A ballast release may wait for days on the sea floor and must then swing open at the first pull. This is the bearing in its lever.

- Lever: stainless plate 10 thick, with a 12.0 mm hole. The bush stays in it.
- Pin: stainless, 7.96 in diameter, held between two jaws 12 apart.
- The lever must not rub on the jaws.
- Load: 260 N across the pin. Motion: one swing of 90° a dive.
- Sea water at 2 °C and 800 bar, with silt and no grease.
- Needed: 6 a year.

Stainless turning on stainless galls, and corrosion can lock a close metal fit. Acetal runs dry on steel, takes up little water and is quickly turned from bar.

The bearing is two bushes alike, pressed in from either side, so six levers take 12 a year. The outside is 12.09, a press of 0.09 in the lever's hole, with a 0.4 mm chamfer to start it. The bore is 8.25. Pressing in closes it by up to about the same 0.09, which leaves some 0.2 on the pin: loose for a bearing, but this one must allow for swelling and silt, and accuracy is of no use here.

Each bush has a body 4.9 long and a flange 22 in diameter and 0.9 thick, which takes the side thrust. The two bodies leave 0.2 free in the middle of the lever, so that both flanges seat. The pressure is 260/(7.96 x 11.6) = 2.8 MPa, light for acetal. The jaws keep the bushes in.

A single plain sleeve is less work, but it does not keep the lever off the jaws. At 11.2 long it stands 0.6 proud of the lever on each side and leaves 0.8 of end play. At depth, pressure and cold shrink the acetal by some 0.1 across the outside, which uses up the press, and the lever can then slide the 1.0 to either jaw. Even a tight sleeve lets it lean by 0.2/11.2, which is 0.9 at the hook's foot, 48 from the pin, and with the end play it touches.

The flanges stay between the steel faces even when the press is lost. Faced to suit the lever and the welded jaws, they leave 0.2 of end play and hold the lean to 0.2/22. That is 0.6 at the jaws' far corners, 63 from the pin, which the lever's arm crosses as it swings, and inside the 1.0.

CAD program (FreeCAD, mm):

```python
"""Lever bush, one of two alike, pressed in from either side. The flange lies on the lever at z = 0 and keeps it off the jaw; the body points to -z."""

import FreeCAD as App
import Part
from FreeCAD import Vector

BUSH_D, BUSH_GRIP, BUSH_BORE, BUSH_L, BUSH_EDGE = 12, 0.09, 8.25, 4.9, 0.4
FLANGE_D, FLANGE_T = 22, 0.9  # faced to suit the lever and the welded jaws, for 0.2 of end play in all


def turned(*points):
    """A body of revolution about z through (radius, z) points."""
    outline = [Vector(x, 0, z) for x, z in points]
    profile = Part.Face(Part.makePolygon(outline + outline[:1]))
    return Part.Solid(profile.revolve(Vector(0, 0, 0), Vector(0, 0, 1), 360))


r, flange = (BUSH_D + BUSH_GRIP) / 2, FLANGE_D / 2

result = turned((BUSH_BORE / 2, -BUSH_L), (r - BUSH_EDGE, -BUSH_L), (r, BUSH_EDGE - BUSH_L), (r, 0), (flange, 0), (flange, FLANGE_T), (BUSH_BORE / 2, FLANGE_T))
Part.show(result)
```
